Each outer wing panel of the drone slides onto a removable joiner bar. Design the socket inside the panel that receives it. Twelve a year.

Measure x outward from the panel's root and heights from the chord line. The bar is 18 mm wide and 25 mm deep, centred at height 8.4, and enters 120 mm. A rib fills the first 3 mm. Metal strips lie above and below, their inner faces at about 24 and −8 at the root and closing slowly outward. A 3 mm upright web begins at x = 124 and must be tied in. Foam leaves 23.4 mm of width.

At x = 60 an M4 screw with a 7.6 mm head comes up from below into the bar and locks it.

The joint carries 35 N m in a 4 g pull-up. It is opened after every flying day, in sun and dust.

The bar turns 35 N m into a pair of forces about 80 mm apart, or 440 N each. Spread over the bar's 18 mm width, that presses with less than 1 MPa. Plastic can take this, so I print the socket in ASA, solid, which also stands heat and sun. At twelve a year a mould wouldn't pay.

The body is 23 mm wide and fills the height between the metal strips, to which it is bonded. The bore is 18.3 × 25.3 mm: 0.3 mm of play slides by hand without much droop at the tip. A 0.8 mm chamfer guides the bar in.

Beyond the bore the end is forked and grips 12 mm of the web on both faces. The lock screw's head passes up an 8.5 mm hole and seats 2 mm below the bore.

It is printed standing on the forked end, so the long bore is upright and needs no support.

The part in FreeCAD (millimetres):

```python
"""Outer socket."""

import math

import FreeCAD as App
import Part
from FreeCAD import Vector

GLUE = 0.05
PLY = 3  # ribs and web
SIDES = (1, -1)  # front and rear edge of a metal strip
FOIL = [(0.0125, 0.020, -0.013), (0.03, 0.033, -0.019), (0.08, 0.057, -0.027), (0.17, 0.080, -0.033), (0.3, 0.094, -0.035),
        (0.45, 0.091, -0.031), (0.6, 0.073, -0.021), (0.7, 0.056, -0.016)]
CHORD, TIP_CHORD, PANEL = 280, 226, 900
SKIN, EDGE = 0.7, 0.75  # half the trailing edge
OUTER_SKIN = PANEL - PLY
SWEEP = math.degrees(math.atan2(CHORD - TIP_CHORD, OUTER_SKIN))
MEMBER_Y, CAP, CAP_W, CAP_TIP = -86, 1, 18, 10  # metal strips: centre from the leading edge, thickness, width at root and tip
JOINER, JOINER_Z, ENGAGED, JOINER_PLAY = (18, 25), 8.4, 120, 0.3
SOCKET_W, SOCKET_END, FORK, LOCK_AT, LOCK_SEAT, LOCK_HOLE = 23, 124, 12, 60, 2, 8.5


def tan(degrees):
    return math.tan(math.radians(degrees))


def spline_slopes(points, ends, knots):
    """Derivatives at the points of the cubic spline with these parameters and end derivatives."""
    steps = [b - a for a, b in zip(knots, knots[1:])]
    slopes = [ends[0]] + [Vector() for _ in points[2:]] + [ends[1]]
    for _ in range(60):
        for i in range(1, len(points) - 1):
            h, k = steps[i - 1], steps[i]
            pull = (points[i] - points[i - 1]) * (3 / h**2) + (points[i + 1] - points[i]) * (3 / k**2)
            slopes[i] = (pull - slopes[i - 1] * (1 / h) - slopes[i + 1] * (1 / k)) * (0.5 / (1 / h + 1 / k))
    return slopes


def foil_curves(chord, side, inset=0.0):
    """The upper (1) or lower (-1) face of a wing section, flat: curves from the leading edge to the straight rear part."""
    line = [Vector(0, 0, 0)] + [Vector(-a * chord, (u if side > 0 else l) * chord, 0) for a, u, l in FOIL]
    knots = [0] + [math.sqrt(a) + a for a, _, _ in FOIL]
    aft = (Vector(-chord, side * EDGE, 0) - line[-1]).normalize()
    ends = [Vector(0, side * 0.17 * chord, 0), aft * (0.63 * chord)]
    ways = [Vector(s).normalize() for s in spline_slopes(line, ends, knots)]
    points = [p + Vector(-w.y, w.x, 0) * (side * inset) for p, w in zip(line, ways)]
    ends[0] = ends[0] * (1 - inset / (0.03 * chord))
    slopes = spline_slopes(points, ends, knots)
    curves = []
    for i in range(len(points) - 1):
        third = (knots[i + 1] - knots[i]) / 3
        curve = Part.BezierCurve()
        curve.setPoles([points[i], points[i] + slopes[i] * third, points[i + 1] - slopes[i + 1] * third, points[i + 1]])
        curves.append(curve)
    return curves


def foil_z(chord, side, y, inset=0.0):
    curve = next(c for c in foil_curves(chord, side, inset) if c.value(1).x <= y)
    a, b = 0.0, 1.0
    for _ in range(40):
        middle = (a + b) / 2
        if curve.value(middle).x > y:
            a = middle
        else:
            b = middle
    return curve.value(a).y


def chord_at(x):
    return CHORD - x * tan(SWEEP)


def member_face(x, side):
    """Height of a cap's outer face: under the skin, on a straight line from end to end."""
    ends = (PLY, OUTER_SKIN)
    a, b = (side * min(side * foil_z(chord_at(end), side, MEMBER_Y + d * wide / 2, SKIN + GLUE) for d in SIDES)
            for end, wide in zip(ends, (CAP_W, CAP_TIP)))
    return a + (b - a) * (x - ends[0]) / (ends[1] - ends[0])


def between_caps(start, end, gap=0.0):
    return [(x, member_face(x, side) - side * (CAP + gap)) for x, side in ((start, -1), (end, -1), (end, 1), (start, 1))]


LOCK_Z = JOINER_Z - JOINER[1] / 2 - JOINER_PLAY / 2 - LOCK_SEAT

corners = [Vector(x, -SOCKET_W / 2, z) for x, z in between_caps(PLY, SOCKET_END + FORK, GLUE)]
socket = Part.Face(Part.makePolygon(corners + corners[:1])).extrude(Vector(0, SOCKET_W, 0))

wide, high = JOINER[0] + JOINER_PLAY, JOINER[1] + JOINER_PLAY
socket = socket.cut(Part.makeBox(ENGAGED + 1, wide, high, Vector(0, -wide / 2, JOINER_Z - high / 2)))
mouth = [e for e in socket.Edges
         if e.BoundBox.XMax < PLY + 0.01 and max(abs(e.BoundBox.YMin), abs(e.BoundBox.YMax)) < wide / 2 + 0.1]
socket = socket.makeChamfer(0.8, mouth)

slot = PLY + 0.3
socket = socket.cut(Part.makeBox(2 * FORK, slot, 80, Vector(SOCKET_END, -slot / 2, -40)))
socket = socket.cut(Part.makeCylinder(2.25, 10, Vector(LOCK_AT, 0, LOCK_Z - 5)))
socket = socket.cut(Part.makeCylinder(LOCK_HOLE / 2, 10, Vector(LOCK_AT, 0, LOCK_Z - 10)))

result = socket
Part.show(result)
```
